The case holds an exoskeleton's right-hand battery: 13 cells of 21.7 × 70.2 mm weighing 0.9 kg, and a 26 × 100 × 6 mm protection board; it must meet UL 94 V-0 and let a failing cell's gas out away from the wearer. In mm forward of the rear panel, out from the spine and up from the dock: it slides down a T track centred 17 forward, from 60 to 280 up, with a neck 10 wide and 3.5 high under a head 16 wide, 6 high overall; its 8.2 × 16.2 plug sits 18 forward, 22 out; a latch turns in above 310, and the back plate lies 57 forward. A front lid meets it 48 forward outside and 26.5 forward beside the spine, hooks under a ledge from 41 to 299 up, and takes six M3 screws 31.5 forward, from 37.2 up every 44.8; 100 a year.

Laid crosswise in one column at a pitch of 22.4 mm, the cells take 12 × 22.4 + 21.7 = 290.5 mm, which fits the 309 mm case under the latch. Two ribs, 3.5 mm thick, cradle them in 21.9 mm seats, and stays between the cells tie the ribs together. The inner rib starts 10 mm forward of the panel's back, so its full thickness runs into the sloping rear wall; from 12 mm, it would join that wall over only 0.6 mm.

These ribs, the undercut T slot and the lid's ledge would make a costly mould for 100 cases a year, so the case is sintered from PA12. The powder is a flame-retardant grade, rated V-0 at 2 mm; outer walls are at least 2 mm; the slot's lips, 1.2 mm at the mouth, need testing.

The slot has 0.35 mm of play on the track. Its mouth widens by 2 mm a side over the first 12 mm, so it finds the track without looking. With the track 17 forward, though, the lid's joint would cut the slot's forward lip loose over the lowest 7 mm, and leave it a neck of only 0.9 mm above. So the slot is centred 14 forward, which leaves 1.9 mm at the mouth, and the spine's designer is asked to move the track 3 mm back to match; the case doesn't fit a track at 17. Three slots in the floor let gas out downward, behind the back plate. Holes of 4 mm take threaded inserts for the lid's screws.

The model, in FreeCAD:

```python
"""Battery case right, drawn as the left one and mirrored.

x runs forward, y to the left and z up. The rear panel's back lies at x = -190, the spine's right side at y = -80 and the dock's top at z = 1125.
"""

from math import cos, tan

import FreeCAD as App
import Part
from FreeCAD import Vector

SPINE_REAR = -188
PANEL_T = 2
BACK_FACE = SPINE_REAR - PANEL_T
CHEST = 80
SPINE_TOP = 1435
BATTERY_Z, BATTERY_TOP, BATTERY_Y, BATTERY_FRONT, LID_T = 1125, SPINE_TOP - 1, (81, 170), -134, 2.5  # the latch clears a printed case
CELL_X = -148
CELL_Z = 1151
CELL_PITCH = 22.4
CELL_D = 21.7
CELLS = 13
CELL_RIBS, CELL_RIB_T, CELL_STAY, LUG_X, FLARE = [(120, -180), (143, -169)], 3.5, (CELL_X - 8, CELL_X - 5.5), CELL_X - 12, (2, 12)  # the inner rib starts within the sloping rear wall
CASE_T, LID_SPLIT = 2.2, BATTERY_FRONT - 8
LID_FLANGE, LID_HOOK, LID_SLIDE, HOOK_Z = (-163.5, BATTERY_Y[0] + LID_T), 3, 2.3, (1166, 1424)
LID_SCREWS = [(CELL_X - 10.5, CELL_Z + (k + 0.5) * CELL_PITCH) for k in range(0, CELLS - 1, 2)]  # on the spine's side
VENT_AT = (-163, 122.5)
TRACK_X = -176  # far enough back that the lid's joint leaves the slot's forward lip whole; the track moves to match
TRACK_NECK = 3.5
PLUG_AT = (-172, 102)
Y = Vector(0, 1, 0)


def corner(before, at, after):
    """A rounded corner: where its arc starts, its middle and its end."""
    p, r = Vector(at[0], at[1], 0), at[2] if len(at) > 2 else 0
    if not r:
        return p, p, p
    a = (p - Vector(before[0], before[1], 0)).normalize()
    b = (Vector(after[0], after[1], 0) - p).normalize()
    turn = a.getAngle(b)
    reach = r * tan(turn / 2)
    return p - a * reach, p + (b - a).normalize() * (r / cos(turn / 2) - r), p + b * reach


def outline(*corners):
    """A face through corners (x, y) or (x, y, radius)."""
    arcs = [corner(corners[k - 1], c, corners[(k + 1) % len(corners)]) for k, c in enumerate(corners)]
    edges = []
    for (start, middle, end), following in zip(arcs, arcs[1:] + arcs[:1]):
        if (end - start).Length > 1e-6:
            edges.append(Part.Arc(start, middle, end).toShape())
        edges.append(Part.LineSegment(end, following[0]).toShape())
    return Part.Face(Part.Wire(edges))


def both(points):
    """Points (y, z) of one side, and their mirror images."""
    return [*points, *((-p[0], p[1]) for p in reversed(points))]


def pad(face, z0, z1):
    return face.translated(Vector(0, 0, z0)).extrude(Vector(0, 0, z1 - z0))


def box(x0, x1, y0, y1, z0, z1):
    return Part.makeBox(x1 - x0, y1 - y0, z1 - z0, Vector(x0, y0, z0))


def battery_body(d=0, lid=0):
    """The outside of a pack, or the room within its walls."""
    inner, outer, front = BATTERY_Y[0] + lid, BATTERY_Y[1] - d, BATTERY_FRONT - lid
    side = outline((inner, BATTERY_Z + d), (outer, BATTERY_Z + d, 38 - d), (outer, BATTERY_TOP - d, 8 - d), (inner, BATTERY_TOP - d))
    side = pad(side, BACK_FACE, front).rotated(Vector(0, 0, 0), Vector(1, 1, 1), 120)  # x, y, z become y, z, x
    plan = outline((front, inner), (front, outer), (-161 + d, outer, 6 - d), (BACK_FACE + d, 100, 20), (BACK_FACE + d, inner))
    return side.common(pad(plan, BATTERY_Z + d, BATTERY_TOP - d))


def lid_share(play=0):
    """What the lid takes of the shell: the whole face toward the wearer with its edges, and a flange along the spine."""
    return outline((0, 0), (0, 200), (LID_SPLIT, 200), (LID_SPLIT, LID_FLANGE[1]), (LID_FLANGE[0] - play, LID_FLANGE[1]), (LID_FLANGE[0] - play, 0))


def screw_boss(x, z, r=4.2):
    """A boss behind the flange, drawn out toward the spine's block."""
    y = LID_FLANGE[1]
    a, b, c = Vector(x - 5, y, z - r), Vector(x, y, z - r), Vector(x + r, y, z)
    d, e, f = Vector(x, y, z + r), Vector(x - 5, y, z + r), Vector(x - 5 - r, y, z)
    curves = [Part.LineSegment(a, b), Part.Arc(b, c, d), Part.LineSegment(d, e), Part.Arc(e, f, a)]
    return Part.Face(Part.Wire([curve.toShape() for curve in curves])).extrude(Y * (90 - y))


def cell_seats():
    y0, y1 = CELL_RIBS[0][0], CELL_RIBS[1][0] + CELL_RIB_T
    return [Part.makeCylinder((CELL_D + 0.2) / 2, y1 - y0, Vector(CELL_X, y0, CELL_Z + k * CELL_PITCH), Y) for k in range(CELLS)]


def track(z, play, flare=0):
    """The T section on which a battery slides."""
    wide, lip = play + flare, TRACK_NECK - play - flare / 2
    points = [Vector(TRACK_X + x, CHEST + y, z) for x, y in both([(5 + wide, 0), (5 + wide, lip), (8 + wide, lip), (8 + wide, 6 + wide)])]
    return Part.makePolygon(points + points[:1])


def make_battery_case_left():
    wall = BATTERY_Y[1] - CASE_T
    case = battery_body().cut(battery_body(CASE_T, LID_T))
    case = case.fuse(box(LID_SPLIT - LID_HOOK, LID_SPLIT, wall - LID_SLIDE, wall + 1, *HOOK_Z))  # ledge for the lid's hook
    case = case.fuse([screw_boss(x, z) for x, z in LID_SCREWS])
    case = case.fuse(box(BACK_FACE + 1, -162, BATTERY_Y[0] + 1, 89, BATTERY_Z + 1, BATTERY_TOP - 1))
    case = case.fuse(box(BACK_FACE + 1, -161, BATTERY_Y[0] + 1, 90.5, BATTERY_Z + 1, BATTERY_Z + FLARE[1]))
    case = case.cut(Part.Face(track(BATTERY_Z, 0.35)).extrude(Vector(0, 0, SPINE_TOP - 20 - BATTERY_Z)))
    case = case.cut(Part.makeLoft([track(BATTERY_Z, 0.35, FLARE[0]), track(BATTERY_Z + FLARE[1], 0.35)], True))  # the slot's mouth finds the track
    for y, rear in CELL_RIBS:  # ribs that cradle the cells, with ways for the leads
        case = case.fuse(box(rear, CELL_STAY[1], y, y + CELL_RIB_T, CELL_Z - 16, BATTERY_TOP - 1))
        case = case.cut([Part.makeCylinder(3.5, CELL_RIB_T, Vector(LUG_X - 1, y, CELL_Z + (k + 0.5) * CELL_PITCH), Y) for k in range(CELLS - 1)])
    case = case.fuse(box(*CELL_STAY, CELL_RIBS[0][0], CELL_RIBS[1][0], CELL_Z, CELL_Z + (CELLS - 1) * CELL_PITCH))  # stays between the cells tie the ribs together
    case = case.cut(cell_seats())
    case = case.fuse(pad(outline((-176, 93), (-176, 117), (-181.5, 117), (-188.5, 99), (-188.5, 93)), 1255, 1275))  # seat of the protection board
    x, y = PLUG_AT
    case = case.fuse(box(x - 6.5, x + 6.5, y - 10.5, y + 10.5, BATTERY_Z + 1, BATTERY_Z + 10))
    case = case.cut(box(x - 4.15, x + 4.15, y - 8.15, y + 8.15, BATTERY_Z, BATTERY_Z + 10))
    x, y = VENT_AT
    vent = pad(outline((x - 2, y - 5.5, 1.5), (x + 2, y - 5.5, 1.5), (x + 2, y + 5.5, 1.5), (x - 2, y + 5.5, 1.5)), BATTERY_Z, BATTERY_Z + CASE_T)
    case = case.cut([vent.translated(Vector(step, 0, 0)) for step in (-6, 0, 6)])  # a failing cell vents downward, behind the back plate
    case = case.cut(pad(lid_share(0.3), BATTERY_Z, BATTERY_TOP))
    case = case.cut([Part.makeCylinder(2, 7, Vector(x, LID_FLANGE[1], z), Y) for x, z in LID_SCREWS])
    return case.removeSplitter()


result = make_battery_case_left().mirror(Vector(0, 0, 0), Y)
Part.show(result)
```
